- A cable leaves a metal plug through its rear wall. This piece holds the jacket there and keeps the cable off the metal edge when it is bent.
- Cable: round, 6.8 mm, PVC jacket.
- Plug: two halves that part in the plane through the cable's axis. The pocket and exit hole will be cored to suit this piece.
- Room, measured forward from the plug's rear face: 8 mm long, 14 mm wide, 9 mm high about the axis. The rear wall needs about 1.5 mm of that length.
- Load: a 125 N tug outward, in the worst case all on this piece; sideways bending by hand.
- Indoors, 0 to 70 °C.
- Quantity: 100,000 a year.

TPU bonds to PVC, so I mould the collar directly on the jacket. The cable runs through the mould, and no clamp has to squeeze the pairs.

The body is a block 12 wide, 8.2 high and 5.8 long. Being wider than the exit hole, it can't be drawn out, and being rectangular, it can't turn. It tapers 2° both ways from the parting plane, which lets it leave its mould and drop into either half of the plug. Corners are rounded by 1 and the outer edges by 0.4.

A sleeve 8 mm in diameter runs on through the rear wall and ends 0.5 inside the plug's rear face. Its 0.6 wall keeps the jacket off the metal edge.

The bore grips 6.9 mm of jacket. If the collar took the whole tug, the bond would see 125 / (π x 6.8 x 6.9) = 0.85 MPa.

The model, in OpenSCAD:

```openscad
/*
Strain collar.

x runs back from the plug's nose, so the plug's rear face is at x = LENGTH. The cable's axis is at y = 0, z = SEAM.
*/

$fn = 96;

LENGTH = 72.4;
CORNER_R = 1;
ROOT_R = 0.4;
CORE_DRAFT = 2;
CARD_THICK = 1;
CARD_Z = 2.25;
SEAM = CARD_Z + CARD_THICK;
CABLE_D = 6.8;
JACKET_END = LENGTH - 0.5;
COLLAR_X = [65, 70.8];
COLLAR_WIDTH = 12;
COLLAR_HEIGHT = 8.2;
SLEEVE_D = 8;

COLLAR_MID = (COLLAR_X[0] + COLLAR_X[1]) / 2;

// Places its children across the cable at x, about its axis, with their z along the cable.
module cable_plane(x) {
    translate([x, 0, SEAM])
        rotate([0, 90, 0])
            children();
}

// One corner of the collar's upper half: a drafted post with a rounded top edge.
module corner_post() {
    height = COLLAR_HEIGHT / 2;
    steps = 24;
    // centre of the top edge's rounding
    round_z = height - ROOT_R;
    round_x = CORNER_R - round_z * tan(CORE_DRAFT) - ROOT_R / cos(CORE_DRAFT);

    rotate_extrude()
        polygon(concat(
            [[0, 0], [CORNER_R, 0]],
            [for (i = [0 : steps])
                let (a = CORE_DRAFT + (90 - CORE_DRAFT) * i / steps)
                [round_x + ROOT_R * cos(a), round_z + ROOT_R * sin(a)]],
            [[0, height]]
        ));
}

module collar() {
    dx = (COLLAR_X[1] - COLLAR_X[0]) / 2 - CORNER_R;
    dy = COLLAR_WIDTH / 2 - CORNER_R;

    translate([COLLAR_MID, 0, SEAM])
        hull()
            for (x = [-dx, dx], y = [-dy, dy], side = [0, 1])
                translate([x, y, 0])
                    mirror([0, 0, side])
                        corner_post();
}

// a sleeve keeps the cable off the inlet's edge
module sleeve() {
    cable_plane(COLLAR_MID)
        cylinder(d = SLEEVE_D, h = JACKET_END - COLLAR_MID);
}

module cable() {
    cable_plane(0)
        cylinder(d = CABLE_D, h = LENGTH);
}

difference() {
    union() {
        collar();
        sleeve();
    }
    cable();
}
```
